A sensor tells the control when a turntable stands square. It needs a stand on the fixed floor plate below.

Datum: top of the floor plate, at the stand's own middle, which is 368 mm to the side and 368 to the front of the turntable's axis.
- A 6 mm tab, 120 x 44, lies on the stand's top, with its underside at 255. It holds the sensor 77 from the stand's middle.
- The sensor then looks up at a flag 4 mm away, and its range is 8 mm.
- The floor plate's rim is about 30 outside the stand's middle.

Tab and sensor weigh about 0.3 kg. A boot or broom may knock the stand with 100 N, and it must not shift the reading. One per machine, twelve a year.

The load is next to nothing, so stiffness against a knock decides. A square tube of 30 x 30 x 2 bends only 0.10 mm at the top under 100 N: 100 x 255³ / (3 x 210,000 x 27,200). Against a 4 mm gap and an 8 mm range that doesn't matter.

It is stock S235 tube, sawn square to 255, with no further work. It welds to the floor plate and to the tab, and these close both its ends against dust and water. The 44 mm wide tab overhangs it by 7 on each side, which leaves a ledge for the weld. At 30 mm square it also stays inside the floor plate's rim, whichever way it is turned to point the tab at the flag.

The part in OpenSCAD (millimetres):

```openscad
// Index post.

$fn = 96;

TURN_SOLE = [1100, 520, 25];
COLUMN_TOP = 160;
SLEW_H = 140;
SLEW_FLANGE_T = 30;
SLEW_SEAT = 3;  // faced off flange and hub plate after welding, which leaves a pilot on each
SLEW_Z = COLUMN_TOP + SLEW_FLANGE_T - SLEW_SEAT;
HUB_PLATE = [600, 800, 30];
TABLE_Z = SLEW_Z + SLEW_H + HUB_PLATE[2] - SLEW_SEAT;
INDEX_POST = [30, 30, 2];
INDEX_Z = TABLE_Z - 74;

module rounded_rectangle(width, height, r) {
    offset(r = r)
        square([width - 2 * r, height - 2 * r], center = true);
}

module box_section(width, height, wall) {
    difference() {
        rounded_rectangle(width, height, 2 * wall);
        rounded_rectangle(width - 2 * wall, height - 2 * wall, wall);
    }
}

linear_extrude(height = INDEX_Z - TURN_SOLE[2])
    box_section(INDEX_POST[0], INDEX_POST[1], INDEX_POST[2]);
```
